- The fixed frame of a small robot claw. Everything else in the claw is mounted on it.
- Datum: the midpoint between two gear axes; x across, y toward the finger tips.
- Servo output at (13.5, 0). Its boss, 10.6 mm across, and the 9 mm hub of its horn reach into the plate.
- Four M3 posts for the servo at x = -0.25 and 48.25, y = ±5.
- M3 pivots: idle gear at (-13.5, 0), finger links at (±5, 20).
- Two M3 clamping screws at (±6, -19.5) hold the plate to the arm.
- In the plate's own layer, finger heels 9 mm across swing at a radius of 31 mm about each gear axis, from straight up to 66 degrees outward.
- At stall the idle gear's pivot is pushed sideways with up to 140 N; gear centres may close by no more than 0.34 mm.
- Indoors; 5,000 a year.

All interfaces lie in one plane, so this is a flat blank. A die punches every hole and the outline from 2.5 mm 5052 strip, which keeps the gear centres alike from plate to plate.

The body is a six-sided shield around the gears and the clamping screws. A side arm, 16 mm wide, runs out to the far servo posts and ends in a lug. Its width comes from the fingers: fully open, the right heel's edge is 8.1 mm above the gear line, and the arm's edge is at 8.0 mm.

A 14 mm hole clears the servo's boss and the horn's hub. Pivot and post holes are 3.1 mm, close on M3, because their play eats into the 0.34 mm that the gears allow. The clamping holes are 3.2 mm. The idle pivot's hole sees 140 / (3 × 2.5) = 19 MPa. The arm has a window of 21 × 7.5 mm; the body has three further openings.

CAD program (FreeCAD, mm):

```python
"""Claw plate."""

import FreeCAD as App
import Part
from FreeCAD import Vector

M3_CLEAR = 3.2
M3_CLOSE = 3.1  # a hole in which the screw is a pivot or locates a part
SHAFT_OFF = 10.5  # output axis from the middle of the case
EAR_PITCH = (48.5, 10)
CORNER_R = 2
CLAW_T = 2.5
MODULE = 1.5
GEAR_TEETH = 18
GEAR_X = MODULE * GEAR_TEETH / 2
LINK_X = 5
LINK_Y = 20
PLATE_TOP, PLATE_BOTTOM, PLATE_NOSE, PLATE_SIDE, PLATE_LOBE = 24.5, -23.5, 8.5, 26, 10.5
ARM_W, LUG_R, WINDOW_W, WINDOW_FROM, WINDOW_TO, HUB_HOLE = 16, 3.8, 7.5, 23.5, 44.5, 14
SIGHT_Y, SIGHT_D, SPARE_Y = 12.5, 7.5, -12.5
OPENING_SIZE = (10, 6)  # between the idle pivot and the posts
FOOT_BOLT_X, FOOT_BOLT_Z, GEAR_HEIGHT = 6, 11, 30.5
EAR_SPOTS = [(SHAFT_OFF + i * EAR_PITCH[0] / 2, j * EAR_PITCH[1] / 2) for i in (-1, 1) for j in (-1, 1)]


def upright(shape):
    """The edges that run through the thickness of the plate."""
    return [e for e in shape.Edges if e.BoundBox.ZLength > CLAW_T / 2]


def nearest(shape, *spots):
    """The upright edges that lie nearest to the given points."""
    edges = upright(shape)
    return [min(edges, key=lambda e: e.CenterOfMass.distanceToPoint(Vector(x, y, CLAW_T / 2))) for x, y in spots]


def slot(x, pitch, r):
    """A slot along y, centred at (x, 0), with its end centres pitch apart."""
    h = pitch / 2
    wire = Part.Wire([
        Part.LineSegment(Vector(x + r, -h, 0), Vector(x + r, h, 0)).toShape(),
        Part.Arc(Vector(x + r, h, 0), Vector(x, h + r, 0), Vector(x - r, h, 0)).toShape(),
        Part.LineSegment(Vector(x - r, h, 0), Vector(x - r, -h, 0)).toShape(),
        Part.Arc(Vector(x - r, -h, 0), Vector(x, -h - r, 0), Vector(x + r, -h, 0)).toShape(),
    ])
    return Part.Face(wire).extrude(Vector(0, 0, CLAW_T))


def holes(d, *spots):
    """Cylinders through the plate at the given points."""
    return [Part.makeCylinder(d / 2, CLAW_T, Vector(x, y, 0)) for x, y in spots]


POST_SPOTS = [(GEAR_X + x, y) for x, y in EAR_SPOTS]
FOOT_BOLTS = [(k * FOOT_BOLT_X, FOOT_BOLT_Z - GEAR_HEIGHT) for k in (-1, 1)]
LINK_PIVOTS = [(k * LINK_X, LINK_Y) for k in (1, -1)]

half = [(PLATE_NOSE, PLATE_BOTTOM), (PLATE_SIDE, 0), (PLATE_NOSE, PLATE_TOP)]
points = [Vector(x, y, 0) for x, y in half + [(-x, y) for x, y in reversed(half)]]
plate = Part.Face(Part.makePolygon(points + points[:1])).extrude(Vector(0, 0, CLAW_T))
plate = plate.makeFillet(PLATE_LOBE, nearest(plate, (-PLATE_SIDE, 0)))
plate = plate.makeFillet(
    CORNER_R, nearest(plate, *[(k * PLATE_NOSE, y) for y in (PLATE_TOP, PLATE_BOTTOM) for k in (-1, 1)])
)

# the side arm that carries the servo, with a lug for its outer posts
end = POST_SPOTS[-1][0]
arm = Part.makeBox(end, ARM_W, CLAW_T, Vector(0, -ARM_W / 2, 0))
lug = slot(end, EAR_PITCH[1], LUG_R)
plate = plate.multiFuse([arm, lug]).removeSplitter()
plate = plate.makeFillet(
    CORNER_R, nearest(plate, *[(x, k * ARM_W / 2) for x in (GEAR_X, end - LUG_R) for k in (-1, 1)])
)

window = Part.makeBox(WINDOW_TO - WINDOW_FROM, WINDOW_W, CLAW_T, Vector(WINDOW_FROM, -WINDOW_W / 2, 0))
window = window.makeFillet(CLAW_T / 2, upright(window))
opening = slot(-GEAR_X / 2, OPENING_SIZE[0] - OPENING_SIZE[1], OPENING_SIZE[1] / 2)

cuts = [window, opening]
cuts += holes(HUB_HOLE, (GEAR_X, 0))
cuts += holes(SIGHT_D, (0, SIGHT_Y))
cuts += holes(M3_CLOSE, (-GEAR_X, 0), *LINK_PIVOTS, *POST_SPOTS)
cuts += holes(M3_CLEAR, (0, SPARE_Y), *FOOT_BOLTS)

result = plate.cut(cuts)
Part.show(result)
```
